Background: a drone's rotor motor is built from a bought stator, magnets and bearings. This is its fixed part, which joins them to the motor pod. Half the motors hang upside down.

Datum: the pod's face, z toward the rotor.

- Pod: 25 mm hole in a 2 mm floor; four M4 screws on a 40 mm circle at 45°; three lead holes on a 20 mm radius at 0° and ±90°.
- Stator: 56 mm bore, z = 14 to 22. Its three phase leads, 3 mm thick, must reach the pod's holes.
- Two 6801 bearings (12 x 21 x 5 mm) at z = 0.5 and 17.5, with a 12 mm spacer between their inner rings.
- Thrust of 80 N in either direction; torque of 3 N m.
- Rain that gets in must get out.
- As light as practical. 320 a year.

Bearings and stator must share one axis, so everything round is turned from 6061-T6 bar; the openings are milled afterwards.

- Both bearing seats are 21.02 mm, for retaining compound. The 19 mm shoulder between them stops one outer ring against upward thrust and the other against downward thrust, so one part serves upright and hanging motors.
- A 24.94 mm spigot centres it in the pod.
- The stator is bonded on a 55.96 mm seat. 3 N m makes only about 0.08 MPa there.
- Between the bearing tube and the outer ring only four spokes remain, 7.5 mm wide and 10 mm high. They lie at 45°, so they hold the M4 threads and leave the windows free for the leads.
- Three 5 mm holes lead the phases in through the ring.
- A vee groove lightens the 75 mm skirt, and four slots, 6.35 x 2.5 mm, drain the windows.

The part in FreeCAD (millimetres):

```python
"""Motor base. The pod's face lies at z = 7 here, so heights are 7 mm more than from the datum. Its pilot and its screws are bedded in sealant."""

import FreeCAD as App
import Part
from FreeCAD import Vector
from math import cos, radians, sin, tan

Z = Vector(0, 0, 1)


def polar(r, angle):
    return r * cos(radians(angle)), r * sin(radians(angle))


def ring(r, count, start=0):
    return [polar(r, start + 360 * k / count) for k in range(count)]


def level(points, z):
    return [(p[0], p[1], z) for p in points]


POD_H = 14
MOTOR_SCREWS = ring(20, 4, 45)
PHASE_HOLES = [polar(20, a) for a in (90, 0, -90)]
SPIGOT_D = 25
BEARING_OD = 21
BEARING_W = 5
BEARING_Z = (7.5, 24.5)
SEAT_D = BEARING_OD + 0.02
LEAD_HOLE_D, LEAD_HOLE_Z = 5, 16.5  # for the phase leads
BASE_TOP = 29.5
STACK_Z = 21
STATOR_ID = 56
WAIST_R, SKIRT_R = 28.7, 37.5
UNDERCUT_R, UNDERCUT_H = 28, 4  # a vee groove hollows the skirt
DRAIN_W, DRAIN_H = 6.35, 2.5  # a slot in the foot lets the rain out of each of the four windows
BASE_OUTSIDE = [(STATOR_ID / 2 - 0.52, BASE_TOP), (STATOR_ID / 2 - 0.02, BASE_TOP - 0.5), (STATOR_ID / 2 - 0.02, STACK_Z), (WAIST_R, STACK_Z), (WAIST_R, 10, 7), (SKIRT_R, 7.8), (SKIRT_R, POD_H / 2)]
BASE_FOOT = [(SPIGOT_D / 2 - 0.33, 5), (SPIGOT_D / 2 - 0.03, 5.3), (SPIGOT_D / 2 - 0.03, POD_H / 2)]
UPPER_SEAT = [(SEAT_D / 2 + 0.3, BASE_TOP), (SEAT_D / 2, BASE_TOP - 0.3), (SEAT_D / 2, BEARING_Z[1]), (9.5, BEARING_Z[1])]
LOWER_SEAT = [(SEAT_D / 2 + 0.3, 5), (SEAT_D / 2, 5.3), (SEAT_D / 2, BEARING_Z[0] + BEARING_W), (9.5, BEARING_Z[0] + BEARING_W)]
BASE_WINDOW, SPOKE_TOP = (12.5, 26.7, 7.5, 3.5), 17  # from radius, to radius, spoke, corner


def outline(points):
    """A closed outline through (u, v) or (u, v, corner radius)."""
    at = [Vector(p[0], 0, p[1]) for p in points]
    corners = []
    for i, p in enumerate(points):
        if len(p) == 2:
            corners.append([at[i]])
            continue
        before = (at[i - 1] - at[i]).normalize()
        after = (at[(i + 1) % len(at)] - at[i]).normalize()
        half = before.getAngle(after) / 2
        reach = p[2] / tan(half)
        middle = (before + after).normalize() * (p[2] / sin(half) - p[2])
        corners.append([at[i] + before * reach, at[i] + middle, at[i] + after * reach])
    edges = []
    for i, corner in enumerate(corners):
        edges.append(Part.LineSegment(corners[i - 1][-1], corner[0]).toShape())
        if len(corner) == 3:
            edges.append(Part.Arc(*corner).toShape())
    return Part.Face(Part.Wire(edges))


def turned(points):
    """A round piece from its half section (radius, z)."""
    return outline(points).revolve(Vector(0, 0, 0), Z, 360)


def holes(points, way, d, depth):
    return [Part.makeCylinder(d / 2, depth, Vector(*p), Vector(way)) for p in points]


def windows(r0, r1, spoke, corner, start, z, height):
    """Openings between the four spokes of a wheel."""
    foot = Vector(0, 0, z)
    opening = Part.makeBox(r1, r1, height, Vector(spoke / 2, spoke / 2, z))
    opening = opening.common(Part.makeCylinder(r1, height, foot))
    opening = opening.cut(Part.makeCylinder(r0, height, foot))
    opening = opening.makeFillet(corner, [e for e in opening.Edges if e.BoundBox.ZLength > height / 2])
    return [opening.rotated(Vector(0, 0, 0), Z, start + 90 * k) for k in range(4)]


base = turned(BASE_OUTSIDE + BASE_FOOT[::-1] + LOWER_SEAT + UPPER_SEAT[::-1])
base = base.cut(windows(*BASE_WINDOW, 45, POD_H / 2, BASE_TOP))

above_spokes = Part.makeCylinder(BASE_WINDOW[1], BASE_TOP, Vector(0, 0, SPOKE_TOP))
above_spokes = above_spokes.cut(Part.makeCylinder(BASE_WINDOW[0], BASE_TOP, Vector(0, 0, SPOKE_TOP)))
base = base.cut(above_spokes)

base = base.cut(holes(level(MOTOR_SCREWS, POD_H / 2), Z, 4, SPOKE_TOP))
for x, y in PHASE_HOLES:
    base = base.cut(holes([(x, y, LEAD_HOLE_Z)], (x, y, 0), LEAD_HOLE_D, STATOR_ID / 2))

base = base.cut(turned([(UNDERCUT_R - UNDERCUT_H, POD_H / 2), (UNDERCUT_R + UNDERCUT_H, POD_H / 2), (UNDERCUT_R, POD_H / 2 + UNDERCUT_H)]))

drain = Part.makeBox(SKIRT_R, DRAIN_W, DRAIN_H, Vector(SKIRT_R / 2, -DRAIN_W / 2, POD_H / 2))
base = base.cut([drain.rotated(Vector(0, 0, 0), Z, 90 * k) for k in range(4)])

result = base.removeSplitter()
Part.show(result)
```
